For a relay's 230 V coil, 500,000 bobbins a year must carry 18,500 turns of 0.055 mm enamelled wire under 0.2 mm of tape, and insulate them from the magnet in V-0 plastic. With the core's axis and the yoke's upper face as datum, the core is 7 mm in diameter, its 9 mm head presses down at 17.9 mm, and the yoke's walls stand 12.7 mm from the axis on two opposite sides. Towards one wall the full-width yoke ends 7 mm from the axis and continues only as a foot 11.4 mm wide; on that side two 1.1 mm terminal pins, knurled where they enter the plastic, must be held level with the datum face, 9 mm either side of the axis and pointing towards that wall, and the bobbin must not turn.

The winding needs room, so the walls are thin: under 1 mm at the tube's flats and 0.85 mm at the upper flange's rim. PA6-GF30 V0 fills such walls and grips pressed-in terminals.

A square tube, 9 mm across, and flanges 23.4 mm square use the space between the yoke's walls better than round ones. Wound to 22 mm, the room is about 14.7 x 6.5 mm in section. The copper takes 44 mm² of that 96 mm², which leaves space for enamel and gaps.

The lower flange is 1.8 mm thick because grooves 0.5 mm deep run in it. They take the wire's ends out beneath the layers. Two 3 mm blocks hold the terminals in holes 0.01 mm under size; that is less than a moulded hole's scatter, so it is the knurl that holds them. The blocks reach down past the yoke's edge with 0.1 mm of play, so they also stop the bobbin from turning. Flanges slope by 0.25 mm as draft for the two slides, and the bore widens from its middle to both ends.

The part in build123d (millimetres):

```python
"""Bobbin."""

from build123d import *

PLAY = 0.1  # of what fits into a moulding
CORE_D = 7
POLE_Z = 6
POLE_H = 2.4
YOKE_T = 2
YOKE_Z = -16.3
FOOT_Y = 7
FLANGE = 23.4
UPPER_RIM = 0.85
LOWER_RIM = 1.8
TUBE_W = 9
TUBE_R = 1.5
FLANGE_RISE = 0.25
TERMINAL_X = 9
TERMINAL_D = 1.1
TERMINAL_IN = 3.1
GROOVE_H = 0.5
LEG_H = POLE_Z - YOKE_Z
BOBBIN_H = LEG_H - YOKE_T - POLE_H
UP = (Align.CENTER, Align.CENTER, Align.MIN)


def symmetric(half):
    """Points on the +x side, followed by their mirror images."""
    return half + [(-x, *rest) for x, *rest in reversed(half)]


def across(y):
    """The plane square to the y axis at this y; its normal points to -y."""
    return Plane.XZ.offset(-y)


def outline(corners, plane=Plane.XY):
    """A face from corners (x, y) or (x, y, radius)."""
    with BuildSketch() as face:
        Polygon(*[c[:2] for c in corners], align=None)
        for x, y, radius in [c for c in corners if len(c) == 3]:
            fillet(face.vertices().sort_by_distance((x, y, 0))[0], radius)
    return plane * face.sketch


def turned(corners):
    """A round piece from its half section (r, z)."""
    with BuildPart() as piece:
        revolve(outline(corners, Plane.XZ), Axis.Z)
    return piece.part


def coil_section(width, z):
    """The bobbin's square tube, wound up to this width."""
    with BuildSketch(Plane.XY.offset(z)) as face:
        RectangleRounded(width, width, TUBE_R + (width - TUBE_W) / 2)
    return face.sketch


def bobbin_pockets():
    """Grooves that take the winding's ends out under its layers, and the holes of the terminals"""
    x, rim = TUBE_W / 2, FLANGE / 2
    with BuildPart() as pockets:
        extrude(outline([(x + 0.1, 1), (x + 1.1, 1), (x + 1.2, 7), (TERMINAL_X + 1, rim - 2.5), (TERMINAL_X + 1.1, rim), (x, rim)],
                        Plane.XY.offset(LOWER_RIM - GROOVE_H)), GROOVE_H + FLANGE_RISE)
        with Locations(across(rim)), Locations((TERMINAL_X, 0)):
            Cylinder((TERMINAL_D - 0.01) / 2, TERMINAL_IN, align=UP)
        mirror(about=Plane.YZ)
    return pockets.part


with BuildPart() as bobbin:
    with BuildSketch(Plane.XY.offset(LOWER_RIM)) as square:
        RectangleRounded(FLANGE, FLANGE, TUBE_R)
    extrude(amount=-LOWER_RIM)
    chamfer(bobbin.edges().group_by(Axis.Z)[0], 0.25)
    with Locations(symmetric([(TERMINAL_X, FLANGE / 2)])):  # terminal blocks; behind the yoke's edge they bar turning
        Box(3, FLANGE / 2 - FOOT_Y - PLAY, 3, align=(Align.CENTER, Align.MAX, Align.CENTER))
    extrude(coil_section(TUBE_W, 0), amount=BOBBIN_H)
    extrude(coil_section(FLANGE, BOBBIN_H), amount=-UPPER_RIM)
    loft([square.sketch, coil_section(TUBE_W, LOWER_RIM + FLANGE_RISE)])  # draft of the flanges
    loft([coil_section(FLANGE, BOBBIN_H - UPPER_RIM), coil_section(TUBE_W, BOBBIN_H - UPPER_RIM - FLANGE_RISE)])
    mouth, waist = CORE_D / 2 + 0.14, CORE_D / 2 + 0.05
    add(turned([(0, 0), (mouth, 0), (waist, BOBBIN_H / 2), (mouth, BOBBIN_H), (0, BOBBIN_H)]), mode=Mode.SUBTRACT)
    add(bobbin_pockets(), mode=Mode.SUBTRACT)

result = bobbin.part
```
